Job: take the magnet's flux from a moving core and bring it to the middle of a gripper's face, where it pulls on steel sheet. All sizes run rearward from that face.

The pole sits in a non-magnetic ring with a 7.6 mm hole to 1.6 mm and a 9.3 mm counterbore from there to 2.15 mm. In the holding position the hollow steel core surrounds the pole. Its recess is 7.4 mm across, starts at 2.65 mm and has its floor at 6.85 mm. The core may wander 0.2 mm sideways. A soft stop in the recess floor must meet the pole's end at 6.35 mm.

The gripper must pull 50 N in all, which takes about 63 µWb through this pole. The stop and 0.9 MPa of air can push it forward with up to 230 N, and a workpiece can push it back with 100 N. No air may leak past. Oil and damp; 3,000 a year.

The flux sets the post. At 6.8 mm diameter its section is 36.3 mm², so 63 µWb gives 1.7 T, which low-carbon steel still carries. It leaves 0.3 mm to the recess wall, more than the core's wander. The core overlaps the post by 3.7 mm, a cylinder of 79 mm², so the flux crosses that gap at about 0.8 T.

The foot is 7.61 mm, pressed into the 7.6 mm hole from behind. A 9 mm collar stops it on the counterbore's floor, so air and piston load a shoulder and the press fit takes only the 100 N push. Sealant in the joint closes it to air.

I turn it from 11SMnPb30 bar: post and collar first, then foot and pole face in a collet. The length is 6.35 mm, to meet the soft stop. Electroless nickel, 5 µm thick, protects the exposed face and adds evenly to the press diameter.

The part in build123d (millimetres):

```python
"""Centre pole."""

from build123d import *

LEAD = 0.3  # lead-in chamfer
POLE_H = 6.35
JOINING_T = 2.15
POST_D = 6.8
FOOT_D = 7.6
FOOT_T = 1.6
COLLAR_D = 9
FOOT_PRESS = 0.01


def half_section(*points):
    """The sketch of a round piece, from (diameter, z) corners."""
    with BuildSketch(Plane.XZ) as section:
        with BuildLine():
            Polyline([(d / 2, z) for d, z in points], close=True)
        make_face()
    return section.sketch


def rim(part, d, z):
    """The round edge of that diameter at that height."""
    return [e for e in part.edges().filter_by(GeomType.CIRCLE) if abs(2 * e.radius - d) < 1e-4 and abs(e.arc_center.Z - z) < 1e-4]


foot = FOOT_D + FOOT_PRESS
with BuildPart() as pole:
    revolve(half_section((0, 0), (foot, 0), (foot, FOOT_T), (COLLAR_D, FOOT_T), (COLLAR_D, JOINING_T), (POST_D, JOINING_T),
                         (POST_D, POLE_H), (0, POLE_H)), Axis.Z)
    chamfer(rim(pole, POST_D, POLE_H) + rim(pole, foot, 0), LEAD)

result = pole.part
```
